Design the bracket that holds the left rear wheel of a roll-out circuit breaker. Measure x outward from the breaker's middle, y forward from the casing's rear face, and z up from the lower of two casing bolts.

- Casing bolts: M6 along y, at x 230, z 0 and 38. The casing's side is at x 237.
- Wheel axle: along x at y 18, z 41. Its 8 mm tail is spread over in the bracket. The wheel begins at x 246.8, and a collar on the axle fills the gap to the bracket.
- A fixed 12 mm pin points inward to x 238.7 at z −7. The whole bracket must pass it as the breaker rolls forward.
- Loads at the wheel: 300 N upward, and 350 N forward at x 264 when the cradle pushes the breaker out.
- Indoor use; 3,000 needed a year.

An angle does this job: one leaf against the casing's rear face, the other running forward beside it to the axle. It is laser-cut from 3 mm S235 and bent once, which suits 3,000 a year.

The side leaf stands at x 239 to 242, 2 mm off the casing. It is 44 mm high and starts at z 11, so it passes 12 mm above the fixed pin. Only the rear leaf reaches down to the lower bolt, and its foot ends at x 237.5, 1.2 mm short of the pin. A 3 mm slot separates this foot from the bend, so the bend doesn't tear.

The forward push acts 27 mm outside the casing's edge, over which the rear leaf bends: 350 × 27 / 66 mm³ gives roughly 143 MPa, about 60% of yield.

The 8 mm axle hole is countersunk on the casing's side. The spread tail sits in it and doesn't rub the casing.

The model, in FreeCAD:

```python
"""Hanger left rear. Carries a rear wheel; its leg passes over the fixed 12 mm pin.

Here the casing's rear face is at y 94 and the lower casing bolt at z 77; x runs from the breaker's middle, and is negative on the left.
"""

import FreeCAD as App
import Part
from FreeCAD import Vector
from math import cos, radians, sin


def polar(centre, r, angle):
    return centre[0] + r * cos(radians(angle)), centre[1] + r * sin(radians(angle))


def pairs(x, *levels):
    return [(side * x, level) for level in levels for side in (-1, 1)]


def row(count, pitch, middle=0):
    return [middle + pitch * (k - (count - 1) / 2) for k in range(count)]


RIVET_RIM = 1
CLEAR = {3: 3.4, 4: 4.5, 5: 5.5, 6: 6.6, 8: 9, 10: 10.5}  # ISO 273
HALF_W = 278
POLE_PITCH = 115
WALLS = row(5, POLE_PITCH)
LOCK_SHOE_W = 15
TRACK_Z = 104
WHEEL_D, AXLE_D, HANGER_X, HANGER_T, HANGER_Z = 28, 8, 239, 3, (66, 88, 132)  # a hanger's foot, the lower edge of its leg, and its top
WHEELS = [(y, TRACK_Z + WHEEL_D / 2) for y in (112, 255)]
LOCK_SHOE_FACE = row(2, LOCK_SHOE_W, WALLS[-1])[-1]
CASE_REAR = 94
HANGER_BOLTS = pairs(WALLS[-1], 77, 115)


def folded(t, start, corner, end, z, height):
    """A sheet bent from the y direction to the x direction, t thick outside the path; the inner radius is t."""
    centre = (corner[0] - t, corner[1] + t)

    def bend(r):
        return Part.Arc(*[Vector(*polar(centre, r, angle), z) for angle in (0, -45, -90)]).toShape()

    def line(a, b):
        return Part.LineSegment(Vector(*a, z), Vector(*b, z)).toShape()

    section = Part.Wire([
        line(start, (corner[0], centre[1])),
        bend(t),
        line((centre[0], corner[1]), end),
        line(end, (end[0], end[1] - t)),
        line((end[0], end[1] - t), (centre[0], corner[1] - t)),
        bend(2 * t),
        line((corner[0] + t, centre[1]), (start[0] + t, start[1])),
        line((start[0] + t, start[1]), start),
    ])
    return Part.Face(section).extrude(Vector(0, 0, height))


left = True

(y, z), (foot, low, top), edge = WHEELS[0], HANGER_Z, WALLS[-1] - 9

leg = folded(HANGER_T, (HANGER_X, y + 16), (HANGER_X, CASE_REAR), (edge, CASE_REAR), low, top - low)

plate = Part.makeBox(LOCK_SHOE_FACE - edge, HANGER_T, low - foot, Vector(edge, CASE_REAR - HANGER_T, foot))
relief_x = HANGER_X - 2 * HANGER_T
plate = plate.cut(Part.makeBox(HALF_W - relief_x, HANGER_T, HANGER_T,
                               Vector(relief_x, CASE_REAR - HANGER_T, low - HANGER_T)))  # relieves the bend
hanger = leg.fuse(plate).removeSplitter()

axle = Vector(HANGER_X, y, z)
hanger = hanger.cut(Part.makeCylinder(AXLE_D / 2, HALF_W - HANGER_X, axle, Vector(1, 0, 0)))
# Room for the spread tail of the axle
hanger = hanger.cut(Part.makeCone(AXLE_D / 2 + RIVET_RIM, AXLE_D / 2, RIVET_RIM, axle, Vector(1, 0, 0)))

for bolt_x, bolt_z in HANGER_BOLTS:
    hanger = hanger.cut(Part.makeCylinder(CLEAR[6] / 2, HANGER_T,
                                          Vector(bolt_x, CASE_REAR - HANGER_T, bolt_z), Vector(0, 1, 0)))

if left:
    hanger = hanger.mirror(Vector(0, 0, 0), Vector(1, 0, 0))

result = hanger
Part.show(result)
```
